Job: the main cover of a robot's forearm and elbow. x runs along the forearm from the elbow axis, y along the elbow axis toward the upper arm.

The forearm tube, 57.15 mm across, lies on x, with 6 mm holes at x 75 and 209 on its −y side. The elbow joint's hub lies on the elbow axis from y 72 to −32, up to 86 mm across. This cover must go on from −y with hub and tube in place; a separate panel then closes the +y side, with four 2.9 mm tapping screws at x 75 and 209, 36 mm to each side, seated at y 6.

Next to it turn the upper arm's neck, 96 mm across from y 79, and the wrist's, 97 mm across from x 257.

A lit hexagonal cap, 3 mm thick, closes the −y end. Its centre is at x −8, y −59, and it leans 18° toward −x. Four hooks on it, 8 mm wide and 75.4 mm apart across the flats, catch 11 mm behind its back.

Electrodes inside sense people through the wall. Forty a year.

To pass the tube, the cover is cut open on its +y side. The parting runs down the middle of the elbow neck, turns on a 20 mm radius, and follows the forearm 6 mm above the tube's axis. What remains drops on from −y.

PA12, sintered and painted, lets the electrodes' field through and needs no mould for 40 a year. The wall is 2.5 mm.

Two 8 mm ribs fit the tube directly, each with a 5.4 mm peg in the tube's hole against sliding and turning. Four 9 mm posts at their ends take the panel's screws. A lip reaches 3 mm under the panel.

The cap lies flush in a 3 mm recess, on a ledge 2 mm thick round a hexagonal opening of 76 mm across flats. Where the hooks catch, the ledge is deepened to 11 mm in blocks 12 mm wide. That gives the hooks the length to bend, which a 2 mm ledge wouldn't.

The part in CadQuery (millimetres):

```python
"""Forearm shell."""

import math
import cadquery as cq

UPPER_ARM = 400
SEAM_3 = 78
SEAM_4 = 256
WALL, SEAM_GAP, LAP, TONGUE, PLAY = 2.5, 0.4, 3, 1.6, 0.3  # wall, gap at the parting, lap, the panel's tongue over it and the play between two prints
ELBOW_R = 48
ROLL_R = 48.5
LIGHT_END = (-8, -59, -108)
RIM = 6  # reach of the round edge at a cap
CAP = 3
CAP_INSET = 0.8
CAP_OPENING = 38
HOOK_ANGLES = (60, 120, 240, 300)
HOOK_LENGTH = 11
HOOK_WIDTH = 8
PANEL_SPLIT = 6
PANEL_CORNER = 20
POST = 9
FORE_RIBS = (75, 209)
RIB = 8
RIB_POSTS = 36
FORE_TUBE = 57.15
PEG = 6
CORE_HOLE = 2.3  # for tapping screws in nylon


def oval(a, b=None, n=2):
    """A section of half sizes a, in the link's plane, and b, across it. n: 2 is an ellipse, 3 is full."""
    return lambda c, s: (abs(c / a) ** n + abs(s / (b or a)) ** n) ** (-1 / n)


def hexagon(apothem, n=14):
    """A section of six flats. The higher n, the tighter its corners."""
    sides = [(math.cos(k * math.pi / 3), math.sin(k * math.pi / 3)) for k in range(3)]
    return lambda c, s: apothem * sum(abs(c * p + s * q) ** n for p, q in sides) ** (-1 / n)


def eased(stations, values, x):
    """A fair curve through the values at the stations."""
    last = len(stations) - 1
    k = min(max(sum(s <= x for s in stations) - 1, 0), last - 1)
    h = stations[k + 1] - stations[k]
    p, q = ((values[j] - values[i]) / (stations[j] - stations[i]) * h for i, j in ((max(k - 1, 0), k + 1), (k, min(k + 2, last))))
    t = (x - stations[k]) / h
    if not 0 <= t <= 1:
        return values[k] + p * t if t < 0 else values[k + 1] + q * (t - 1)
    return (1 - t) ** 2 * ((1 + 2 * t) * values[k] + t * p) + t * t * ((3 - 2 * t) * values[k + 1] + (t - 1) * q)


def limb(along, rows, low=-math.inf, high=math.inf):
    """A body along "x" or "y" through rows (station, centre, section), as the distance and the way out to a point.
    Past low and high it closes as a barrel."""
    stations, centres, sections = zip(*rows)

    def away(x, y, z):
        s, u = (x, y) if along == "x" else (y, x)
        past = s - min(max(s, low), high)
        u = (u - eased(stations, centres, s)) or 1e-6
        w = math.hypot(z, past)
        r = math.hypot(u, w)
        d = r - eased(stations, [section(u / r, w / r) for section in sections], s)
        k = math.hypot(past, u, z)
        return d, ((past / k, u / k, z / k) if along == "x" else (u / k, past / k, z / k))
    return away


def end_cut(x, y, angle):
    """The flat that a cap's round edge runs out into."""
    c, s = math.cos(math.radians(angle)), math.sin(math.radians(angle))
    return lambda px, py, pz: (px - x) * c + (py - y) * s - 0.15 * RIM


def end_gate(end, back=0):
    x, y, angle = end
    return x - back * math.cos(math.radians(angle)), y - back * math.sin(math.radians(angle)), angle + 90, angle - 90


def end_plane(end):
    x, y, angle = end
    c, s = math.cos(math.radians(angle)), math.sin(math.radians(angle))
    return cq.Plane(origin=(x, y, 0), xDir=(-s, c, 0), normal=(c, s, 0))


class Skin:
    """A trunk, with branches blended on and trims rounded off by their radii. It is lofted along runs of gates
    (x, y, left angle, right angle): sections about a point, folded at a fork so that three runs meet in a saddle."""

    def __init__(self, trunk, branches, trims, runs):
        self.trunk, self.branches, self.trims, self.runs = trunk, branches, trims, runs
        self.reached = {}

    def away(self, x, y, z):
        d, way = self.trunk(x, y, z)
        for branch, radius in self.branches:
            e, other = branch(x, y, z)
            k = 1 + radius * (1 - sum(a * b for a, b in zip(way, other)))
            d = min(d, e) - max(k - abs(d - e), 0) ** 2 / (4 * k)
        for trim, k in self.trims:
            e = trim(x, y, z)
            d = max(d, e) + max(k - abs(d - e), 0) ** 2 / (4 * k)
        return d

    def reach(self, start, way):
        """How far the surface is from a point inside, and its normal where it is met."""
        if (start, way) in self.reached:
            return self.reached[start, way]
        at = lambda r: [p + r * w for p, w in zip(start, way)]
        r, d = 0, self.away(*start)
        while d < 0:
            before, inside, r = r, d, r + max(-0.9 * d, 2)
            d = self.away(*at(r))
        while abs(d) > 1e-6:
            before, inside, r = r, d, r - d * (r - before) / (d - inside)
            d = self.away(*at(r))
        x, y, z = at(r)
        normal = cq.Vector(self.away(x + 0.01, y, z) - d, self.away(x, y + 0.01, z) - d, self.away(x, y, z + 0.01) - d).normalized()
        self.reached[start, way] = r, normal
        return r, normal

    def point(self, start, way, depth):
        r, normal = self.reach(start, way)
        return cq.Vector(*start) + cq.Vector(*way) * (r - depth / normal.dot(cq.Vector(*way)))

    def half_section(self, x, y, angle, depth, steps=24):
        c, s = math.cos(math.radians(angle % 360)), math.sin(math.radians(angle % 360))
        ways = [(c * math.sin(t), s * math.sin(t), math.cos(t)) for t in (k * math.pi / steps for k in range(steps // 2 + 1))]
        top = [self.point((x, y, 0), way, depth) for way in ways]
        normal = self.reach((x, y, 0), ways[0])[1]
        lead = cq.Vector(c, s, -(normal.x * c + normal.y * s) / normal.z) * (top[0].z * math.pi / steps)
        points = top + [cq.Vector(p.x, p.y, -p.z) for p in top[-2::-1]]
        return cq.Edge.makeSpline(
            points,
            tangents=[lead, cq.Vector(-lead.x, -lead.y, lead.z)],
            parameters=[float(k) for k in range(steps + 1)],
            scale=False,
        )

    def section(self, gate, depth):
        return cq.Wire.assembleEdges([self.half_section(*gate[:2], angle, depth) for angle in gate[2:]])

    def between(self, a, b, t):
        """The gate that lies a share t of the way from a to b, on both flanks."""
        mix = lambda p, q: p + (q - p) * t

        def flank(gate, side):
            angle = math.radians(gate[side])
            return self.point((*gate[:2], 0), (math.cos(angle), math.sin(angle), 0), 0)

        centre = mix(cq.Vector(a[0], a[1], 0), cq.Vector(b[0], b[1], 0))
        aims = [mix(flank(a, side), flank(b, side)) - centre for side in (2, 3)]
        return centre.x, centre.y, *(math.degrees(math.atan2(aim.y, aim.x)) for aim in aims)

    def lofts(self, depth):
        """The flanks along all runs, open at their ends."""
        faces = []
        for run in self.runs:
            steps = {3: 12, 4: 8}.get(len(run), 7)
            gates = [self.between(a, b, k / steps) if k else a for a, b in zip(run, run[1:]) for k in range(steps)] + [run[-1]]
            loft = cq.Solid.makeLoft([self.section(gate, depth) for gate in gates])
            faces += [face for face in loft.Faces() if face.geomType() != "PLANE"]
        return faces

    def solid(self, depth=0, wall=0):
        """All that lies deeper than depth, or only a wall of it."""
        ends = [gate for run in self.runs for gate in (run[0], run[-1])]
        rims = [cq.Face.makeFromWires(self.section(gate, depth), [self.section(gate, depth + wall)] if wall else [])
                for gate in ends if sum(other[:2] == gate[:2] for other in ends) == 1]
        faces = rims + self.lofts(depth) + (self.lofts(depth + wall) if wall else [])
        return cq.Workplane(obj=cq.Solid.makeSolid(cq.Shell.makeShell(faces)))


FORE_SKIN = Skin(
    limb("x", [(0, -6, oval(55, 49, 3.6)), (65, -2, oval(50.5, 47.5, 3)), (150, 0, oval(47, 47, 2.6)), (SEAM_4, 0, oval(ROLL_R))], low=12),
    [(limb("y", [(LIGHT_END[1], LIGHT_END[0], hexagon(45.5, 12)), (10, -2, hexagon(48, 8)), (SEAM_3, 0, oval(ELBOW_R))]), 26)],
    [(end_cut(*LIGHT_END), RIM)],
    [[(-9, -8, 45, -38), (65, -8, 70, -70), (SEAM_4, -8, 90, -90)],
     [(-9, -8, 180, 45), (-9, 45, 180, 20), (-9, SEAM_3, 180, 0)],
     [(-9, -8, -38, -180), end_gate(LIGHT_END, RIM)], [end_gate(LIGHT_END, RIM), end_gate(LIGHT_END)]])


def pins(y, spots, d, length):
    """Round pins from the level y towards -Y."""
    return cq.Workplane("XZ", origin=(0, y, 0)).pushPoints(spots).circle(d / 2).extrude(length)


def panel_side(grow):
    return (
        cq.Workplane("XY", origin=(150, PANEL_SPLIT + 75, 0))
        .box(300 + 2 * grow, 150 + 2 * grow, 160)
        .edges("|Z")
        .fillet(PANEL_CORNER + grow)
    )


def lipped_half(skin, side):
    """The wall outside the panel's side, with a lip that reaches under the panel."""
    wall = skin.solid(0, WALL).cut(side(SEAM_GAP / 2))
    lip = skin.solid(TONGUE + PLAY, 1.5 * WALL - TONGUE - PLAY).intersect(side(LAP + 2).cut(side(-LAP)))
    return wall, lip


def cap_ledge(end):
    """The ledge that a cap lies on, deeper where its hooks catch."""
    plane = end_plane(end)
    ledge = (
        cq.Workplane(plane)
        .transformed(rotate=(0, 0, 30), offset=(0, 0, -1))
        .circle(60)
        .polygon(6, 2 * CAP_OPENING / math.cos(math.pi / 6))
        .extrude(-CAP - 1)
    )
    for angle in HOOK_ANGLES:
        catch = (
            cq.Workplane(plane)
            .transformed(rotate=(0, 0, angle), offset=(0, 0, -CAP))
            .center(CAP_OPENING + 2, 0)
            .rect(4, HOOK_WIDTH + 4)
            .extrude(-HOOK_LENGTH)
        )
        ledge = ledge.union(catch)
    return ledge


def cap_recess(skin, end, inset=CAP_INSET):
    out = end_plane(end).zDir
    outline = skin.section(end_gate(end), inset).translate(out)
    return cq.Workplane(obj=cq.Solid.extrudeLinear(outline, [], out * -(CAP + 1)))


def saddles(stations, tube):
    """Ribs that grip a link's tube from the shell's side, with a peg each."""
    ribs = (
        cq.Workplane("XY")
        .pushPoints([(x, -(14 + 80) / 2) for x in stations])
        .box(RIB, 80 - 14, 2 * RIB_POSTS)
    )
    bore = cq.Workplane("YZ").circle(tube / 2).extrude(UPPER_ARM)
    pegs = pins(-tube / 2 - 1, [(x, 0) for x in stations], PEG - 2 * PLAY, -4)
    return ribs.cut(bore).union(pegs)


def rib_posts(stations):
    return [(x, v) for x in stations for v in (-RIB_POSTS, RIB_POSTS)]


# ends ribs and posts within the wall
inner = (
    saddles(FORE_RIBS, FORE_TUBE)
    .union(pins(PANEL_SPLIT, rib_posts(FORE_RIBS), POST, 70))
    .union(cap_ledge(LIGHT_END))
    .intersect(FORE_SKIN.solid(WALL / 2))
)

wall, lip = lipped_half(FORE_SKIN, panel_side)

result = (
    inner.union(wall)
    .union(lip)
    .cut(cap_recess(FORE_SKIN, LIGHT_END))
    .cut(pins(PANEL_SPLIT, rib_posts(FORE_RIBS), CORE_HOLE, 8))
)
```
